This is the lower half of a frame corner on a crop-spraying drone, where two tubes meet and an arm hinges. From the crossing of the tube axes, x outward and z up, the 30 mm tubes, with 1.5 mm walls, run back at 150° either side of x; they start 28.4 mm out and have a 6 mm hole underneath at 40 mm. The upper half meets it at z = 0, with 7 mm spigots, 2 mm long, round screw pilots at x = -18 and -39, for 4.2 mm tapping screws with 8 mm heads; a 34.9 mm clamp ring closes each branch from 47 to 60 mm out. The arm's end face meets the corner at x = 26. The arm swings 90° down on a 6 mm bolt along y at x = 16, z = -28, between cheeks 20.7 mm apart with two 1 mm linings, and its 12 mm wide stop pad then stands at x = 24.8, down to z = -54. Thrust pulls the bolt outward with 1.1 kN; leads pass inside; 36,000 a year, outdoors.

The tubes are fixed before the corner comes, and a one-piece corner could not slide onto two slanting tubes at once, so the corner parts at the tubes' own plane and this half comes out of a plain two-part mould. PA6-GF30 carries the load, and 36,000 a year pay for the tool.

Two lugs, about 4 mm thick, take the bolt: 1,100 N / (2 x 4.05 x 6 mm) is about 23 MPa. A heel in front and a rib behind box them in. The heel is also the stop for the folded arm. The bolt hole is reamed to 6.05 mm after moulding, since it lies across the mould's draw. The lugs' outer faces stand up to 37 mm deep in the mould, and without draft they would scuff on the way out. So each has 0.5°, narrowing downward, with 18.6 mm kept across them at the upper edge of the 18 mm linings, z = -19. There the linings make it 20.6 mm, which still enters the 20.7 mm between the cheeks; at the bolt 18.4 mm is left across the lugs.

A tapered peg in each branch enters the tube's hole, sets its angle and takes its pull. Under the clamp rings the joint face is set back 0.6 mm, so that the ring squeezes the tube and not the two halves. Two bosses take the upper half's spigots and screws driven from below. The hollow stem, 27.4 mm wide, leads the cables through, and a small lip keeps them off the tubes' sawn ends.

The model, in build123d:

```python
"""Corner base. The upper (1) or lower (-1) half of the fork. Two screws from below and a ring round each prong draw the halves onto the tubes."""

from collections import namedtuple
from math import cos, radians, sin, tan
from build123d import *

def sind(angle):
    return sin(radians(angle))


def cosd(angle):
    return cos(radians(angle))


def tand(angle):
    return tan(radians(angle))


def polar(radius, angle, z=0):
    return Vector(radius * cosd(angle), radius * sind(angle), z)


Drilled = namedtuple("Drilled", "at along d depth pitch thread reamed", defaults=(0, 0, False))
SIDES = (1, -1)
UP = (Align.CENTER, Align.CENTER, Align.MIN)
DRAFT = 1
CORE_DRAFT = 0.6
LEAD_IN = 0.5
CLEAR_M4 = 4.5
NODE_R = 262  # from the middle of the frame's tube triangle to this corner
TUBE, TUBE_WALL = 30, 1.5
SIDE_HALF = NODE_R * cosd(30)
FRAME_TUBE_L = 397
BOND = 0.3  # spare depth past the end of a spigot
SLEEVE, PRONG_L = 36, 60
PRONG_SEAT = SIDE_HALF - FRAME_TUBE_L / 2
PASSAGE, PASSAGE_LIP = 27.4, 25.6  # cable way; its lip keeps the leads off a tube's sawn end
RING_BORE = 34.9
RING_W = 13
PRONG_SLIT, PEG_AT, PEG_D = 0.6, 40, 6  # the halves stand apart under the ring, so that it squeezes them onto the tube
CORNER_SCREW_X, CORNER_SCREW_Z, CORNER_BOSS, CORNER_PILOT, CORNER_SPIGOT = (-18, -39), -15.5, 10, 3.4, (7, 2)
FOLD_X = 26
HINGE_X = 16
HINGE_Z = -28
HINGE_D = 6
LINING_D = 18
LUG_Y = (5, 9.3)  # the outer faces stand so far out at the linings' upper edge
LUG_DRAFT = 0.5  # more would leave the linings too loose between the cheeks
LATCH_LUG_Y = (1.5, 5.7)
HEEL_X = 24.8
HEEL_Z = -52
HEEL_T = 3.6
LUG_TOP = -12
LUG_OUTLINE = [(-16, LUG_TOP), (HEEL_X + (LUG_TOP - HEEL_Z) * tand(DRAFT), LUG_TOP), (HEEL_X, HEEL_Z), (17, HEEL_Z), (3, -36)]
CATCH_X = 19
PIN_Z = 25.5
PIN_D = 3


def facing(origin, way):
    return Plane(origin=origin, z_dir=way)


def turned(profile, plane=Plane.XY, blend=()):
    """A (radius, height) outline revolved about the plane's normal; blend: (corner, radius) pairs."""
    with BuildPart() as body:
        with BuildSketch(Plane.XZ) as outline:
            Polygon(*profile, align=None)
            for corner, radius in blend:
                fillet(outline.vertices().sort_by_distance((*profile[corner], 0))[0], radius)
        revolve(axis=Axis.Z)
    return plane.location * body.part


def ring(outer, inner, low, high, plane=Plane.XY):
    return turned([(inner / 2, low), (outer / 2, low), (outer / 2, high), (inner / 2, high)], plane)


def prism(outline, plane, low, high):
    with BuildPart() as body:
        with BuildSketch(plane.offset(low)):
            Polygon(*outline, align=None)
        extrude(amount=high - low, dir=plane.z_dir)
    return body.part


def twin_ribs(outline, across, root, tip):
    """Two ribs with this outline in x and z, mirrored in y, that thin by their draft from the root's height to the tip's."""
    lean = abs(tip - root) * tand(CORE_DRAFT)
    with BuildPart() as ribs:
        extrude(Plane.XZ * outline, amount=across[1] + 1, both=True)
        with BuildSketch(Plane.YZ):
            Polygon((across[0], root), (across[1], root), (across[1] - lean, tip), (across[0] + lean, tip), align=None)
            mirror(about=Plane.YZ)
        extrude(amount=100, both=True, mode=Mode.INTERSECT)
    return ribs.part


def outline_of(points, radius=0, corners=None):
    with BuildSketch() as sketch:
        Polygon(*points, align=None)
        if radius:
            fillet([sketch.vertices().sort_by_distance((*points[i], 0))[0] for i in corners or range(len(points))], radius)
    return sketch.sketch


def drill(holes):
    """Cuts jig-drilled holes into the piece that is being built."""
    for hole in holes:
        core = round(hole.d - hole.pitch, 1) / 2 if hole.pitch else hole.d / 2
        mouth = [(hole.d / 2, 0), (hole.d / 2, hole.thread), (core, hole.thread)] if hole.pitch else [(core, 0)]
        add(turned([(0, 0), *mouth, (core, hole.depth), (0, hole.depth + 0.6 * core)], facing(hole.at, hole.along)), mode=Mode.SUBTRACT)


def across(x, z, d, width, reamed=False):
    return Drilled((x, -width / 2, z), (0, 1, 0), d, width + 1, reamed=reamed)


PRONGS = [Plane(origin=(0, 0, 0), x_dir=polar(cosd(45), side * 60, -sind(45)), z_dir=polar(1, side * 150)) for side in SIDES]


def ball_ended(d, length):
    with BuildPart() as body:
        with BuildSketch(Plane.XZ):
            with BuildLine():
                RadiusArc((-d / 2, 0), (0, d / 2), d / 2)
                Polyline((0, d / 2), (length, d / 2), (length, 0), (-d / 2, 0))
            make_face()
        revolve(axis=Axis.X)
    return body.part


def corner_cores():
    """The cable way through a corner: its stem, then its two prongs."""
    way = [(0, 2), (PASSAGE / 2 - 0.6, 2), (PASSAGE / 2, PRONG_SEAT - 5), (PASSAGE_LIP / 2, PRONG_SEAT - 1), (PASSAGE_LIP / 2, PRONG_SEAT), (0, PRONG_SEAT)]
    return [ball_ended(PASSAGE, FOLD_X), *(turned(way, prong) for prong in PRONGS)]


def prong_slits(grow=0):
    """The gap between the halves under each ring."""
    start = PRONG_L - RING_W
    edge = [(start - 2, 0), (start - 1, PRONG_SLIT), (PRONG_L + 1 + grow, PRONG_SLIT), (PRONG_L + 2 + grow, 0)]
    return [prism([*edge, *((x, -z) for x, z in edge[2:0:-1])], Plane.XZ.rotated((0, 0, side * 150)), -SLEEVE / 2 - 1, SLEEVE / 2 + 1) for side in SIDES]


def corner_holes(half):
    return [across(CATCH_X, PIN_Z, PIN_D, 2 * LATCH_LUG_Y[1]) if half > 0 else across(HINGE_X, HINGE_Z, HINGE_D + 0.05, 2 * LUG_Y[1], True)]


def latch_lugs(x, z):
    return twin_ribs(outline_of([(x - 6.5, 15), (x + 6.5, 15), (x + 4.5, z + 4.8), (x - 4.5, z + 4.8)], 3, (2, 3)), LATCH_LUG_Y, 15, z + 5)


def hinge_knuckle():
    """Two lugs, boxed in by the heel in front of the hinge bolt and by a rib behind it."""
    outline = outline_of(LUG_OUTLINE, 3, (3, 4))
    lining_top = HINGE_Z + LINING_D / 2
    flank = [(LUG_Y[1] + (z - lining_top) * tand(LUG_DRAFT), z) for z in (HEEL_Z - 1, LUG_TOP + 1)]
    with BuildPart() as knuckle:
        extrude(Plane.XZ * outline, amount=LUG_Y[1] + 1, both=True)
        add(prism([*flank, *((-y, z) for y, z in flank[::-1])], Plane.YZ, -50, 50), mode=Mode.INTERSECT)  # drafts the outer faces
        with BuildSketch(Plane.XY.offset(LUG_TOP)):
            for back, front in ((HINGE_X - 4.5, HEEL_X - HEEL_T), (-20, HINGE_X - 8)):
                with Locations(((back + front) / 2, 0)):
                    RectangleRounded(front - back, 2 * LUG_Y[0], 1.5)
        extrude(amount=HEEL_Z - LUG_TOP, taper=-CORE_DRAFT, mode=Mode.SUBTRACT)
    return knuckle.part


def corner_boss(half):
    """A screw boss and its bore; the upper half's spigot enters the lower half and takes the shear between them."""
    r, (spigot, depth), lean = CORNER_BOSS / 2, CORNER_SPIGOT, -CORNER_SCREW_Z * tand(CORE_DRAFT)
    if half > 0:
        return [(0, -depth), (spigot / 2, -depth), (spigot / 2, 0), (0, 0)], [(0, -depth), (CORNER_PILOT / 2 + lean, -depth), (CORNER_PILOT / 2, 11), (0, 11)]
    return [], [(0, 0), (spigot / 2 + 0.05, 0), (spigot / 2 + 0.05, -depth - BOND), (CLEAR_M4 / 2 + lean, -depth - BOND), (CLEAR_M4 / 2, CORNER_SCREW_Z),
                (r - 0.6, CORNER_SCREW_Z), (r - 0.4, -SLEEVE / 2), (0, -SLEEVE / 2)]


half = -1
drilled = True

ring_seat, r, high = PRONG_L - RING_W, CORNER_BOSS / 2, -half * CORNER_SCREW_Z
prong = [(0, 2), (SLEEVE / 2 - 0.5, 2), (SLEEVE / 2, ring_seat), (RING_BORE / 2, ring_seat), (RING_BORE / 2, PRONG_L - LEAD_IN), (RING_BORE / 2 - LEAD_IN, PRONG_L), (0, PRONG_L)]
spigot, bore = corner_boss(half)
with BuildPart() as corner:
    add([ball_ended(SLEEVE, FOLD_X), *(turned(prong, plane) for plane in PRONGS)])
    add(latch_lugs(CATCH_X, PIN_Z) if half > 0 else hinge_knuckle())
    for room in corner_cores():
        add(room, mode=Mode.SUBTRACT)
    split(bisect_by=Plane.XY, keep=Keep.TOP if half > 0 else Keep.BOTTOM)  # two halves, which close round tubes that are already fixed
    for x, lean in zip(CORNER_SCREW_X, (0.3, -0.3)):  # one inside the fork, one in its crotch
        add(turned([(0, 0), (r, 0), (r + lean, high), (0, high)], Plane((x, 0, 0))))
    for plane in PRONGS:
        add(ring(TUBE, 0, PRONG_SEAT, PRONG_L, plane), mode=Mode.SUBTRACT)
    add(prong_slits(), mode=Mode.SUBTRACT)
    with Locations(*((x, 0) for x in CORNER_SCREW_X)):
        if spigot:
            add(turned(spigot))
        add(turned(bore), mode=Mode.SUBTRACT)
    if half < 0:
        with Locations(*(polar(PEG_AT, side * 150, -TUBE / 2 - 1) for side in SIDES)):  # a peg clocks each tube and takes its pull
            Cone(PEG_D / 2 - 0.03, PEG_D / 2 - 0.15, TUBE_WALL + 1.5, align=UP)
    drill(corner_holes(half) if drilled else [])

result = corner.part
```
